- Shelf for one plug-in starter unit of up to 30 kg (300 N). It also ties the ladder on its right to the rail on its left.
- Datum (mm): x from the section's left side, y from its front, z from the shelf's underside.
- Jamb: return at x 18.5 to 20.5, with a slit 5.5 high from y 30 to 42.
- Rail: 2 mm flange at y 186 to 188, slit from x 12.5 to its edge at 27, 3.5 high at its inner end and 7.5 at its mouth. A hook 4 wide and 2.5 high stands at that edge.
- Ladder: 2 mm web, near face x 388. Window sill at z 0, y 28 to 118; 6 mm hole for a #10-32 screw at y 72, z -10. The screw's serrated head cuts through the ladder's paint.
- The unit slides in between x 28 and 341, and latches at the front edge at x 235 to 273 and 343 to 375.
- An earth blade stands at y 230.
- Fitted from the front, right side raised 17 degrees, over a cover that reaches z -13.9.
- Earthed to the ladder. 2,000 a year.

The shelf must carry 300 N, yet lift out of a finished frame without leaving its seats in use. It is laser-cut and bent from DC01, then painted.

- **Left edge:** it lies in both slits. A 6 x 4 mm slot drops over the rail's hook with 1 mm of play all round, so the ladder can't pull away.
- **Right edge:** two tabs lie on the sill. Between them a flange hangs 18 mm down against the ladder and takes the screw. Its thread stays free of paint, for the earth path.
- **Sheet, 2.5 mm:** the rear right corner stands 111 mm behind the last tab. I estimate 1.7 mm of sag there, still to be tested. Lips at front and rear stiffen the plate.
- **Front lip:** it hangs 31 mm down, but both corners are cut back to 12 mm: the left one so that the tilted pan passes over the cover, the right one so that it swings clear of the ladder.
- **Guides:** two lanced tabs, 13.5 and 9.5 mm above the shelf, steer the unit. The left one's nose flares 20 degrees to lead it in.

Two notches in the front edge take the unit's latches.

CAD program (CadQuery, mm):

```python
"""Unit pan. The shelf that a unit slides on; z = 0 is its underside. Hooked into the rail and screwed to a rung of the ladder, it also ties the two together."""

from math import acos, cos, radians, sin, tan
import cadquery as cq

SHEET = 2
RELIEF = 3
PLAY = 0.5
NO_10 = 4.83
JAMB_Y = 14
JAMB_WIDTH = 20.5
JAMB_SLIT_Y = 30
SEAT_Y = JAMB_Y + SHEET  # front face of the front lip
RAIL_Y = 186
RAIL_FLANGE = 27
HOOK_WIDTH = 4
LADDER_X = 388
PAN_T = 2.5  # its rear right corner overhangs the sill
PAN_X, PAN_REAR, PAN_DROP, PAN_LIP = (14, LADDER_X - PLAY), 224, 31, 19
PAN_LIP_END = (50, 19)  # the front lip's corners are cut off: the left one to pass over the cover when tilted, the right one to swing clear of the ladder
PAN_FLANGE_Y, PAN_FLANGE_DROP = (59, 85), 18  # lies on a rung and takes the pan's screw
PAN_TAB_X, PAN_TAB_Y = 394, (43, 113)  # a tab on each side of that flange lies on a window's sill
PAN_HOLES = [(95, 100, 17), (365, 100, 17), (69, 68, 5), (306, 160, 5)]
PAN_GUIDES = [(23, 50, 56, 162, 86, 16), (346, 324, 126, 198, 129, 12)]  # the right window passes the brake's die
FLARE_ANGLE, FLARE_LENGTH, FLARE_CHAMFER = 20, 24, 5  # the left guide's nose turns out behind the jamb and leads a unit in
PAN_LATCH_SLOTS, PAN_LATCH_Y = [(235, 273), (343, 375)], 27
PAN_SCREW_Y = 72
PAN_SCREW_DROP = 10


def at_x(x):
    """Workplane (y, z) that extrudes to the right."""
    return cq.Workplane("YZ", origin=(x, 0, 0))


def at_y(y):
    """Workplane (x, z) that extrudes to the front."""
    return cq.Workplane("XZ", origin=(0, y, 0))


def at_z(z):
    """Workplane (x, y) that extrudes upward."""
    return cq.Workplane("XY", origin=(0, 0, z))


def spans(plane, *boxes):
    """Rectangles given by their edges: u0, u1, v0, v1."""
    for u0, u1, v0, v1 in boxes:
        plane = plane.moveTo((u0 + u1) / 2, (v0 + v1) / 2).rect(abs(u1 - u0), abs(v1 - v0))
    return plane


def folded(plane, t, points):
    """Section of a bent sheet whose middle runs through the points; inside radii are one thickness."""
    points = [cq.Vector(*p) for p in points]
    section = plane
    # along the right side to the far end, then back along the other side
    for path in (points, points[::-1]):
        ways = [(b - a).normalized() for a, b in zip(path, path[1:])]
        lefts = [cq.Vector(-way.y, way.x, 0) for way in ways]
        last = path[0] - lefts[0] * (t / 2)
        section = section.moveTo(last.x, last.y)
        for k in range(len(path) - 2):
            half = acos(ways[k].dot(ways[k + 1])) / 2
            setback = 1.5 * t * tan(half)
            start = path[k + 1] - ways[k] * setback - lefts[k] * (t / 2)
            crown = path[k + 1] + (ways[k + 1] - ways[k]).normalized() * (setback * tan(half / 2))
            if (start - last).Length > 1e-6:
                section = section.lineTo(start.x, start.y)
            last = path[k + 1] + ways[k + 1] * setback - lefts[k + 1] * (t / 2)
            section = section.threePointArc(crown - (lefts[k] + lefts[k + 1]).normalized() * (t / 2), last)
        end = path[-1] - lefts[-1] * (t / 2)
        if (end - last).Length > 1e-6:
            section = section.lineTo(end.x, end.y)
        end = path[-1] + lefts[-1] * (t / 2)
        section = section.lineTo(end.x, end.y)
    return section.close()


def guide_flare():
    """The free nose of the pan's left guide."""
    t, (root, _, _, _, start, height) = PAN_T, PAN_GUIDES[0]
    x, y = root + 1.5 * t, start - RELIEF
    tip = (x - FLARE_LENGTH * sin(radians(FLARE_ANGLE)), y - FLARE_LENGTH * cos(radians(FLARE_ANGLE)))
    flare = folded(at_z(3 * t), t, [(x, start), (x, y), tip]).extrude(height - 3 * t)
    return flare.faces(">Z").edges("<Y").chamfer(FLARE_CHAMFER)


t, m = PAN_T, PAN_T / 2
(x0, x1), (y0, y1), (run, rise) = PAN_X, PAN_FLANGE_Y, PAN_LIP_END
jamb, bend = JAMB_WIDTH + 3 * PLAY, LADDER_X - 2 * t
pan = folded(
    at_x(x0), t, [(SEAT_Y + m, -PAN_DROP), (SEAT_Y + m, m), (PAN_REAR - m, m), (PAN_REAR - m, PAN_LIP)]
).extrude(x1 - x0)

# the right edge: the tabs, and between them the flange with the bare thread by which the pan is earthed
tab_corners = cq.selectors.BoxSelector(
    (x1 - PLAY, PAN_TAB_Y[0] - PLAY, -PLAY), (x1 + PLAY, PAN_TAB_Y[1] + PLAY, t + PLAY)
)
pan = (
    pan.union(spans(at_z(0), (bend, PAN_TAB_X, *PAN_TAB_Y)).extrude(t).edges("|Z").fillet(t))
    .edges("|Z")
    .edges(tab_corners)
    .fillet(t)
    .cut(spans(at_z(0), (bend, PAN_TAB_X, y0 - RELIEF, y1 + RELIEF)).extrude(t))
    .cut(at_z(0).pushPoints([(bend, y0 - RELIEF / 2), (bend, y1 + RELIEF / 2)]).circle(RELIEF / 2).extrude(t))
    .union(folded(at_y(y1), t, [(bend, m), (LADDER_X - m, m), (LADDER_X - m, -PAN_FLANGE_DROP)]).extrude(y1 - y0))
    .cut(at_x(LADDER_X - t).moveTo(PAN_SCREW_Y, -PAN_SCREW_DROP).circle(NO_10 / 2).extrude(t))
)

# the left edge: a notch for the jamb, the slot for the rail's hook, and a notch that lets the rear lip pass the rail
slot = (RAIL_FLANGE - HOOK_WIDTH - 2 * PLAY, RAIL_FLANGE + 2 * PLAY, RAIL_Y - 2 * PLAY, RAIL_Y + SHEET + 2 * PLAY)
corners = (0, jamb, 0, JAMB_SLIT_Y + 2 * PLAY), (0, RAIL_FLANGE + 2 * PLAY, PAN_REAR - 2 * t - RELIEF, PAN_REAR)
pan = pan.cut(spans(at_z(-PAN_DROP), slot, *corners).extrude(PAN_DROP + PAN_LIP))
for end, way in ((jamb, 1), (x1, -1)):
    corner = at_y(SEAT_Y).polyline([(end, rise - PAN_DROP), (end, -PAN_DROP), (end + way * run, -PAN_DROP)]).close()
    pan = pan.cut(corner.extrude(-t))

# the tabs, slots and holes that guide and latch a unit
for root, edge, near, far, start, height in PAN_GUIDES:
    x = root + (t + m if edge > root else -t - m)
    pan = pan.cut(spans(at_z(0), (root, edge, near, far)).extrude(t))
    pan = pan.union(folded(at_y(start), t, [(root, m), (x, m), (x, height)]).extrude(-(far - RELIEF - start)))
pan = pan.union(guide_flare())
pan = pan.cut(spans(at_z(-1.5 * t), *[(*xs, 0, PAN_LATCH_Y) for xs in PAN_LATCH_SLOTS]).extrude(2.5 * t))
for x, y, d in PAN_HOLES:
    pan = pan.cut(at_z(0).moveTo(x, y).circle(d / 2).extrude(t))

result = pan
```
